An upright linear stage has to stand 8 mm in front of the bracket that carries it. Design the plate that fills this gap.

Take the stage's centre line and the lower end of its body as datum. The stage is 68 mm wide and 138 mm high, with a 10 mm end plate below. It has four M4 threads in its back, 25 mm to each side, at heights 21 and 81 mm. The bracket's flat pad reaches from 34 mm left to 31 mm right, and from 5 mm below the datum to 91 mm above it. At the pad's left edge a leg of the bracket stands 41 mm forward, flush against the stage's left side, so the plate can't reach further left. Its four holes match, and the screws come from behind. From 110 mm up, the stage's back carries another bracket.

The stage's head pushes up with 330 N, 98 mm in front of the stage's back. The air is dry, at 15 to 30 °C. One a machine, 200 a year.

The load tries to tip the stage off its bracket: 330 × 0.098 = 32 N m. Over screws 60 mm apart that is about 540 N a pair, or 270 N a screw. The plate only has to stay flat and solid under that clamping, so I mill it from 6061 to 8 mm, with both faces parallel. Any wedge in it would tilt the stage.

Four plain 4.5 mm holes let the M4 screws clamp bracket, plate and stage in one stack, with no joint of the plate's own.

The plate is 102 × 114 mm. It backs the stage's full width and its end plate, and stops at a height of 99 mm, 11 mm below the other bracket. On the right it runs 34 mm past the stage; that strip has two M4 threads and a 12 mm corner cut.

CAD program (build123d, mm):

```python
"""Lift back plate. x runs forward, y right and z up; the brief's datum lies at y = 336, z = 79, and the stage's back at x = 135."""

from build123d import *

UP = (0, 0, 1)
DOWN = (0, 0, -1)
FRONT = (1, 0, 0)
RIGHT = (0, 1, 0)
BELOW = (Align.CENTER, Align.CENTER, Align.MAX)
CLEAR = {2: 2.4, 2.5: 2.9, 3: 3.4, 4: 4.5, 5: 5.5}


def grid(xs, ys, zs):
    return [(x, y, z) for x in xs for y in ys for z in zs]


def both(size, middle=0):
    return middle - size, middle + size


STAGE_W = 68
RAIL_ROWS = 23
RAIL_Z = 7
SADDLE_TOP = 46
MOUNT_Y = both(25)
STEP_T = 24
LEG_T = 10
CROSS_X = 138
CROSS_Y = 270
ARM_X = 85
ARM_Y = 246
LIFT_X = 135
LIFT_Z = 217
ARM_Z = SADDLE_TOP + STEP_T + STAGE_W / 2
HEAD_Y = ARM_Y + SADDLE_TOP + LEG_T + STAGE_W / 2
BACK_T, BACK_Y, BACK_Z, BACK_CORNER = 8, (HEAD_Y - STAGE_W / 2, 404), (64, 178), 12
STAGES = [Location(Plane((CROSS_X, CROSS_Y, 0), RIGHT, UP)), Location(Plane((ARM_X, ARM_Y, ARM_Z), FRONT, RIGHT)), Location(Plane((LIFT_X, HEAD_Y, LIFT_Z), DOWN, FRONT))]
MOUNTS = [grid((105, 185, 265, 345), both(RAIL_ROWS / 2), [RAIL_Z]),  # for three stages; this plate's is the last
          grid([CROSS_X - ARM_X + x for x in (-24, 0, 24)], MOUNT_Y, [0]), grid((57, 117), MOUNT_Y, [0])]


def on(point, axis=UP):
    return Location(Plane(point, z_dir=axis))


def within(place, points):
    return [tuple((place * Pos(*p)).position) for p in points]


def holes(points, d, depth, face=UP):
    """Holes sunk from points on a face that looks the given way."""
    with Locations(*[on(p, face) for p in points]):
        Cylinder(d / 2, depth, align=BELOW, mode=Mode.SUBTRACT)


def outline(points, radii=()):
    """A polygon, with (corner, radius) rounded."""
    with BuildSketch() as shape:
        Polygon(*points, align=None)
        for corner, r in radii:
            fillet(shape.vertices().sort_by_distance((*corner, 0))[0], r)
    return shape.sketch


def slab(axis, face, span):
    """A face drawn across an axis (X: y, z; Y: x, z; Z: x, y), extruded over a span of that axis."""
    plane, way = {"X": (Plane.YZ, FRONT), "Y": (Plane.XZ, RIGHT), "Z": (Plane.XY, UP)}[axis]
    return Pos(Vector(way) * span[0]) * extrude(plane * face, amount=span[1] - span[0], dir=way, mode=Mode.PRIVATE)


(y0, y1), (z0, z1) = BACK_Y, BACK_Z
with BuildPart() as plate:
    add(slab("X", outline([(y0, z0), (y1, z0), (y1, z1 - BACK_CORNER), (y1 - BACK_CORNER, z1), (y0, z1)]), (LIFT_X - BACK_T, LIFT_X)))
    holes(within(STAGES[2], MOUNTS[2]), CLEAR[4], BACK_T, FRONT)
    holes([(LIFT_X, y1 - 14, z1 - 12), (LIFT_X, y1 - 7, z0 + 7)], 4, BACK_T, FRONT)

result = plate.part
```
